Steam leaves a valve inside an espresso machine and must reach the ball joint of the wand below it. The valve has a downward G1/8 port, 8 mm deep, sealed by a 1 mm flat ring; take the lower face of that ring as zero. The centre of the wand's 12 mm ball lies 65.5 mm below. A plastic seat of 11.7 mm diameter, with an O-ring of 12.5 mm outside diameter, stands between 53 and 62 mm and must be free to slide. Behind it goes a spring, 10 mm in outside diameter and 13.5 mm long as fitted, that pushes with 53 N. An M16 x 1 cap nut holds the ball; its upper face comes to 53.5 mm. Steam is at 140 °C and 2.6 bar. Build rate: 4,000 a year.

One straight part can be pipe, spring housing and nut thread at once. I turn it from 16 mm hexagon brass bar. Only the two ends are machined outside; the hexagon between them serves the spanner.

The upper end is a G1/8 stud, 7.5 mm long, so it doesn't bottom in the port. The lower end has an M16 x 1 thread from 53.5 to 62.5 mm. The cap nut tightens against the hexagon's six corners, which stand out past the thread, so the spring's length doesn't depend on the fitter.

From below, a 12 mm bore goes 23 mm deep. Its floor at 39.5 mm is exactly one fitted spring behind the seat. The mouth opens to 13 mm at 20 degrees a side, so the O-ring enters without being cut.

Behind the mouth, the thinnest wall is 1.3 mm, at the thread's relief. A 5 mm hole carries the steam through the rest.

The model, in CadQuery:

```python
"""Drop tube. z = 0 is the lower face of the sealing ring and z runs down the machine, so the model stands upside down."""

from math import cos, radians, tan
import cadquery as cq

M16F = (16, 1, 15)
G1_8 = (9.73, 0.907, 8.8)
STUD_L = 7.5
LEAD_IN = 20
BALL_DROP = 65.5
BALL_D = 12
WAND_NUT_Z = -12
DROP_AF, DROP_END, DROP_BORE, DROP_SOCKET = 16, BALL_DROP - 3, 5, 23


def turned(*points):
    """The (radius, z) outline revolved about z."""
    return cq.Workplane("XZ").polyline(points).close().revolve(360, (0, 0, 0), (0, 1, 0))


def hexagon(across, z0, z1):
    return cq.Workplane("XY", origin=(0, 0, z0)).polygon(6, across / cos(radians(30))).extrude(z1 - z0)


def funnel(wide, narrow, z, angle=LEAD_IN):
    """Outline points of a cone that narrows from z toward smaller z."""
    return [(wide / 2, z), (narrow / 2, z - (wide - narrow) / 2 / tan(radians(angle)))]


def stud(size, z0, z1):
    """Outline points of a male thread from its shoulder at z0 to its end at z1, with relief and chamfer."""
    d, pitch, _ = size
    way, root = (1 if z1 > z0 else -1), d / 2 - 0.7 * pitch
    return [(root, z0), (root, z0 + way * 1.5 * pitch), (d / 2, z0 + way * 1.5 * pitch), (d / 2, z1 - way * 0.7 * pitch), (root, z1)]


DROP_LEAD_IN = funnel(BALL_D + 1, BALL_D, DROP_END)

drop = (
    hexagon(DROP_AF, 0, BALL_DROP + WAND_NUT_Z)
    .union(turned((0, -STUD_L), *stud(G1_8, 0, -STUD_L)[::-1], *stud(M16F, BALL_DROP + WAND_NUT_Z, DROP_END), (0, DROP_END)))
    .faces(">Z")
    .workplane(origin=(0, 0, DROP_END))
    .cboreHole(DROP_BORE, BALL_D, DROP_SOCKET)
    .cut(turned((0, DROP_END), *DROP_LEAD_IN, (0, DROP_LEAD_IN[-1][1])))
)

result = drop
```
